Stacked 55 mm deep, this sheet forms the iron of a servo motor's stator, which sees a field of 315 Hz and gives up to 5 N m. Around it is an aluminium housing bored to 62 mm that must grip the stack up to about 145 °C; inside it turns a six-pole rotor 36 mm across. Nine coils of 47 turns of 0.65 mm wire each span three slots, one coil side to a slot, over 0.25 mm insulation. A 3 mm pin in the housing ends 30 mm from the axis and must clock the stack. The need is 314,000 sheets a year.

At 315 Hz eddy currents matter, so the sheet is 0.35 mm M270-35A, and 314,000 a year call for a progressive die. The outside is ground to 62.09 mm once the stack is bonded, because a shrink fit of 0.09 cannot rest on punched edges.

Nine coils with one side to a slot give 18 slots. The teeth are an even 3 mm wide, so the flux density stays level along them, and the slots between come out pear-shaped with an area of 39.5 mm². The copper, 47 x 0.33 = 15.6 mm², fills just under 40%, which a coil drawn in through the 1.8 mm mouth can reach.

The yoke behind the slots is 3.2 mm. The bore of 37 mm leaves a running gap of 0.5. The pin's keyway is 3.1 wide with its floor at 29.8 from the axis, 0.2 clear of the pin. It lies behind a tooth, where no slot thins the yoke.

CAD program (FreeCAD, mm):

```python
"""Stator lamination."""

from math import cos, radians, sin, tan
import FreeCAD as App
import Part
from FreeCAD import Vector

STATOR_D, STATOR_BORE, STATOR_SHRINK = 62, 37, 0.09  # the fit holds to 145 C
STATOR_LEAF_T = 0.35
SLOTS, TOOTH_W, SLOT_MOUTH = 18, 3, 1.8
SLOT_PITCH = 360 / SLOTS
SLOT_TOP, SLOT_CENTRE, PUNCH_R = 19.4, 25, 0.3  # radii to the tooth tips and to the centre of the round floor
SLOT_R = SLOT_CENTRE * sin(radians(SLOT_PITCH / 2)) - TOOTH_W / 2
STATOR_PIN_ANGLE = 270
STACK_KEYWAY_W, STACK_KEYWAY_R = 3.1, 29.8  # for that pin, behind a tooth
COIL_ANGLE = 10
SLOT_ANGLE = COIL_ANGLE + SLOT_PITCH / 2
STACK_KEYWAY_ANGLE = STATOR_PIN_ANGLE - SLOT_ANGLE
ORIGIN, Z_AXIS = Vector(0, 0, 0), Vector(0, 0, 1)


def polar(r, angle):
    return r * cos(radians(angle)), r * sin(radians(angle))


def slot_half_width(r, inset=0):
    """Half the width of a slot at r along its middle, inset from the tooth's flank."""
    return r * tan(radians(SLOT_PITCH / 2)) - (TOOTH_W / 2 + inset) / cos(radians(SLOT_PITCH / 2))


def slot_section(top, inset=0):
    """A pear-shaped slot along X, between teeth of even width."""
    x, y = polar(SLOT_R - inset, 90 + SLOT_PITCH / 2)
    half = slot_half_width(top, inset)
    start, end = Vector(SLOT_CENTRE + x, y, 0), Vector(SLOT_CENTRE + x, -y, 0)
    sides = Part.makePolygon([start, Vector(top, half, 0), Vector(top, -half, 0), end])
    floor = Part.Arc(end, Vector(SLOT_CENTRE + SLOT_R - inset, 0, 0), start).toShape()
    return Part.Face(Part.Wire(sides.Edges + [floor]))


def upright_edges(shape):
    return [e for e in shape.Edges if abs(e.CenterOfMass.z - STATOR_LEAF_T / 2) < 1e-3]


slot = slot_section(SLOT_TOP).extrude(Vector(0, 0, STATOR_LEAF_T))
slot = slot.makeFillet(PUNCH_R, [e for e in upright_edges(slot) if abs(e.CenterOfMass.x - SLOT_TOP) < 1e-3])
mouth = Part.makeBox(2 * SLOT_MOUTH, SLOT_MOUTH, STATOR_LEAF_T, Vector(STATOR_BORE / 2 - SLOT_MOUTH, -SLOT_MOUTH / 2, 0))
slot = slot.fuse(mouth).removeSplitter()

keyway = Part.makeBox(STACK_KEYWAY_W, STACK_KEYWAY_W, STATOR_LEAF_T, Vector(STACK_KEYWAY_R, -STACK_KEYWAY_W / 2, 0))
keyway = keyway.makeFillet(PUNCH_R, upright_edges(keyway))
keyway = keyway.rotated(ORIGIN, Z_AXIS, STACK_KEYWAY_ANGLE)

# the seam of the rim lies in the keyway, that of the bore in a slot mouth
lamination = Part.makeCylinder((STATOR_D + STATOR_SHRINK) / 2, STATOR_LEAF_T).rotated(ORIGIN, Z_AXIS, STACK_KEYWAY_ANGLE)
lamination = lamination.cut(Part.makeCylinder(STATOR_BORE / 2, STATOR_LEAF_T))
lamination = lamination.cut([slot.rotated(ORIGIN, Z_AXIS, i * SLOT_PITCH) for i in range(SLOTS)])
lamination = lamination.cut(keyway).removeSplitter()

result = lamination
Part.show(result)
```
